- A stiff cradle round a right running shoe, which joins two ankle hinges to a heel lever.
- Datum: the ankle axis, amid the foot.
- The shoe's upper is cemented in. It is 289 mm long with its heel 85 mm behind the axis, 86 mm wide at the ankle, where it reaches 83 mm below the axis, and 101 mm wide at the ball, where it reaches 93 mm below. A soft sole is cemented underneath.
- Hinge leaves: flat, 52 mm to each side, M4 screws 31 and 42 mm below the axis.
- Heel plate: 32 wide × 42 mm high, upright, front face 94.5 mm behind the axis, centred 39 mm below it. Four M4 screws, 20 × 30 mm apart. At its middle an M8 nut and stud end stand 7.6 mm forward of its front face.
- Worst load, once: 865 N upward, 134 mm behind the axis, answered by about 450 N down at each hinge. The hinges turn freely, so the moment about their axis goes forward through the frame to the floor under the ball.
- 10 a year, for indoor walking.

The frame has to follow a shoe and carry 865 N from heel to hinges, and its moment about them, 865 × 134 = 116 N m, on to the ball. At ten a year no mould pays, so it is sintered in PA12, lying on its sole. The layers then run along the way from lever to hinges and on to the ball.

A 1.5 mm wall wraps the shoe, but it would let the hinges tilt outward. The wall therefore swells to a rim about 9 mm deep at the ankle. The rim is hollow, with a 1.2 mm outer skin, before and behind the ankle. It stays solid under the leaf screws and the heel plate. Holes of 4 mm on the inside let the powder out, and the shoe covers them.

Flared pads bring flat seats to the leaves and the heel plate. The lever puts 865 × 39.5 = 34.2 N m into the plate's seat, or about 460 N on each lower screw, so these hold 6 mm long M4 inserts. A 17 mm recess, 8 mm deep, takes the nut.

The frame stops 166 mm ahead of the axis, leaving the toe free. A 156 × 54 mm window lightens the floor.

The model, in build123d:

```python
"""Right foot frame."""

import functools
import math
from bisect import bisect
from itertools import accumulate
from build123d import *

SIDES = (-1, 1)
INSERT_HOLE = {3: 4, 4: 5, 5: 6.4}
LONG_INSERT = 6
HINGE_Y = 52  # seat of the lower leaf, from the leg's middle
LOWER_HOLES = (31, 42)
CUFF_R = 61.5
SKIN, ESCAPE_D = 1.2, 4  # the swells are hollow beams; the powder leaves by a hole at each end, on the inside
LAST_ROWS = [(-204, -45, 34, -80, -30, (2.4, 3.2), -57), (-170, -48, 39, -85, -27, (2.4, 3.5), -62), (-148, -50, 46, -91, -23, (2.4, 4), -65),
             (-120, -51, 50, -93, -14, (2.3, 4.5), -65), (-90, -48, 49, -88, -2, (2.2, 4.5), -60), (-62, -45, 46, -83, 16, (2.1, 4.5), -55),
             (-35, -44, 44, -82, 42, (2.2, 4.5), -51), (0, -43, 43, -83, 50, (2.6, 4.5), -50), (40, -41, 41, -85, 50, (3, 4.5), -50),
             (85, -39, 39, -85, 48, (3, 4.5), -50)]  # x, y from and to, z from and to, fullness above and below, widest line
TOE_ROUND, HEEL_ROUND = 24, 38
FRAME_T, FRAME_TOE, FOOT_DEPTH = 1.5, -166, 105
RIM = (8.7, 0.02, 12, 2.1)  # the nylon wall swells toward its rim: thickness at the ankle, gain toward the heel, lift, fullness
RIM_HOLLOWS = [[(-144, -62), (-144, -66), (-115, -63), (-80, -57), (-45, -54), (-7, -54), (-7, -26.5), (-48, -29.5), (-88, -39.5), (-115, -50)],
               [(7, -29), (7, -54), (50, -60), (81, -68), (81, -23)]]  # before and behind the ankle, seen from the side
RIM_ESCAPES = [(-122, -58), (-22, -50), (22, -53), (68, -60)]  # the shoe covers them
SOLE_WINDOW, SOLE_WINDOW_X = (156, 54), -63  # in the frame's floor
FRAME_EDGE = [(FRAME_TOE, -78), (-146, -61), (-115, -48), (-88, -38), (-48, -28), (-15, -25), (20, -24), (55, -21), (100, -16)]
ANKLE_PAD, ANKLE_PAD_FLARE, HEEL_PAD_FLARE = 24, 11, 19
LEVER_Z = -39
HEEL_X = 94.5
HEEL_W = 32
HEEL_H = 42
HEEL_CORNER = 4
HEEL_SCREWS = (20, 30)
HEEL_RECESS_D, HEEL_RECESS = 17, 8  # room for the lever's nut
HANG = (Align.CENTER, Align.CENTER, Align.MAX)


def side_plane(side, y):
    """A face at one side of the leg: Y up, Z outward."""
    return Plane((0, side * y, 0), x_dir=(-side, 0, 0), z_dir=(0, side, 0))


HEEL = Plane((HEEL_X, 0, LEVER_Z), x_dir=(0, 1, 0), z_dir=(1, 0, 0))
HEEL_HOLES = [(x * HEEL_SCREWS[0] / 2, y * HEEL_SCREWS[1] / 2) for x in SIDES for y in SIDES]


def insert_hole(d, length):
    Cylinder(INSERT_HOLE[d] / 2, length, align=HANG, mode=Mode.SUBTRACT)


def beam_hollows(outside, inside, outline, escapes):
    """The room between two forms, within an outline seen from the side, with the powder's ways out to the inside."""
    with BuildPart() as lining:
        add(inside)
        with Locations(Plane.XZ), Locations(*escapes):
            Hole(ESCAPE_D / 2)
    with BuildPart() as room:
        add(outside)
        extrude(outline, 2 * CUFF_R, both=True, mode=Mode.INTERSECT)
        add(lining.part, mode=Mode.SUBTRACT)
    return room.part


def last_section(x, y0, y1, z0, z1, n, mid):
    """The outline across the shoe at x: y0 to y1 wide at height mid, z0 to z1 high; n is its fullness above and below."""
    y, half, edges = (y0 + y1) / 2, (y1 - y0) / 2, []
    for high, power in zip((z1 - mid, z0 - mid), n):
        turns = [k * math.pi / 400 for k in range(401)]
        rise = [abs(math.sin(t)) ** (2 / power) if 0 < k < 400 else 0 for k, t in enumerate(turns)]
        fine = [Vector(x, y + half * math.copysign(abs(math.cos(t)) ** (2 / power), math.cos(t)), mid + high * r) for t, r in zip(turns, rise)]
        run = [0, *accumulate((b - a).length for a, b in zip(fine, fine[1:]))]
        spots = [(bisect(run, s := run[-1] * k / 12) - 1, s) for k in range(1, 12)]
        points = [fine[0], *(fine[i] + (fine[i + 1] - fine[i]) * ((s - run[i]) / (run[i + 1] - run[i])) for i, s in spots), fine[-1]]
        ways = [Vector(0, 0, way * high).normalized() * (run[-1] / 12) for way in (1, -1)]
        edges.append(Edge.make_spline(points, ways, parameters=list(range(13)), scale=False))
    return Face(Wire(edges))


def last_end(row, depth, upright):
    """Rows that round the last off: a dome at the toe, an upright barrel at the heel."""
    x, y0, y1, z0, z1, n, mid = row
    y, rows = (y0 + y1) / 2, []
    for f in (0.12, 0.2, 0.3, 0.4, 0.5, 0.6, 0.7, 0.8, 0.87, 0.93, 0.97, 0.99, 1):
        high = 1 - (1 - f) ** 4 * 1.3 if upright else f
        rows.append((x + depth * (1 - math.sqrt(1 - f * f)), y + (y0 - y) * f, y + (y1 - y) * f, mid + (z0 - mid) * high, mid + (z1 - mid) * high, n, mid))
    return rows


def evenly(rows, count=48):
    """Rows at even steps, on curves that pass through the given ones without overshooting."""
    flat = [(*r[:5], *r[5], r[6]) for r in rows]
    steps = [math.hypot(b[0] - a[0], max(abs(v - u) for u, v in zip(a[1:5], b[1:5]))) for a, b in zip(flat, flat[1:])]
    rates = [[(v - u) / h for u, v in zip(a, b)] for a, b, h in zip(flat, flat[1:], steps)]
    slopes = [rates[0], *([2 * p * q / (p + q) if p * q > 0 else 0 for p, q in zip(a, b)] for a, b in zip(rates, rates[1:])), rates[-1]]
    out = []
    for i in range(count):
        s, k = i * sum(steps) / (count - 1), 0
        while k < len(steps) - 1 and s > steps[k]:
            s, k = s - steps[k], k + 1
        t, h = s / steps[k], steps[k]
        r = [(1 + 2 * t) * (1 - t) ** 2 * a + t * (1 - t) ** 2 * h * p + t * t * (3 - 2 * t) * b + t * t * (t - 1) * h * q
             for a, b, p, q in zip(flat[k], flat[k + 1], slopes[k], slopes[k + 1])]
        out.append((*r[:5], (r[5], r[6]), r[7]))
    return out


@functools.cache
def last(grow, gain=0, lift=0, below=None):
    """The form of the right shoe, grown all round. gain: further growth for each millimetre toward the heel; below: another fullness underneath."""
    rows = [(x, y0 - g, y1 + g, z0 - g + lift, z1 + g + lift, (n[0], below or n[1]), mid + lift)
            for x, y0, y1, z0, z1, n, mid in LAST_ROWS for g in [grow + gain * x]]
    front, back = (grow + gain * row[0] for row in (rows[0], rows[-1]))
    toe = last_end((rows[0][0] - front, *rows[0][1:]), TOE_ROUND + front, False)
    heel = last_end((rows[-1][0] + back, *rows[-1][1:]), -HEEL_ROUND - back, True)
    with BuildPart() as form:
        loft([last_section(*row) for row in evenly(toe + rows[1:-1] + heel[::-1])])
    return form.part


@functools.cache
def make_right_foot_frame():
    with BuildSketch(Plane.XZ) as beams:
        for outline in RIM_HOLLOWS:
            Polygon(*outline, align=None)
    hollows = beam_hollows(last(RIM[0] - SKIN, *RIM[1:]), last(FRAME_T), beams.sketch, RIM_ESCAPES)
    with BuildPart() as frame:
        add(last(FRAME_T))
        add(last(*RIM))
        split(bisect_by=HEEL, keep=Keep.BOTTOM)  # flat behind the heel plate
        for side in SIDES:  # pads under the lower leaves
            for flare in (0, ANKLE_PAD_FLARE):
                with BuildSketch(side_plane(side, HINGE_Y - flare)):
                    SlotCenterPoint((0, -LOWER_HOLES[0]), (0, -LOWER_HOLES[1]), ANKLE_PAD + 3 * flare)
            loft(ruled=True)
        for flare in (0, HEEL_PAD_FLARE):  # pad under the heel plate
            with BuildSketch(HEEL.offset(-flare)):
                RectangleRounded(HEEL_W + 2 + 2 * flare, HEEL_H + 2 + flare, HEEL_CORNER + 1 + flare)
        loft(ruled=True)
        with BuildSketch(Plane.XZ):
            with BuildLine():
                Spline(*FRAME_EDGE)
                Polyline(FRAME_EDGE[-1], (FRAME_EDGE[-1][0], -FOOT_DEPTH), (FRAME_TOE, -FOOT_DEPTH), FRAME_EDGE[0])
            make_face()
        extrude(amount=2 * HINGE_Y, both=True, mode=Mode.INTERSECT)
        add(last(0), mode=Mode.SUBTRACT)
        add(hollows, mode=Mode.SUBTRACT)
        with BuildSketch():
            with Locations((SOLE_WINDOW_X, 0)):
                SlotOverall(*SOLE_WINDOW)
        extrude(amount=-FOOT_DEPTH, mode=Mode.SUBTRACT)
        for side in SIDES:
            with Locations(side_plane(side, HINGE_Y)), Locations(*[(0, -y) for y in LOWER_HOLES]):
                insert_hole(4, LONG_INSERT + 1)
        with Locations(HEEL):
            Cylinder(HEEL_RECESS_D / 2, HEEL_RECESS, align=HANG, mode=Mode.SUBTRACT)
            with Locations(*HEEL_HOLES):
                insert_hole(4, LONG_INSERT + 1.5)
    return frame.part


result = make_right_foot_frame()
```
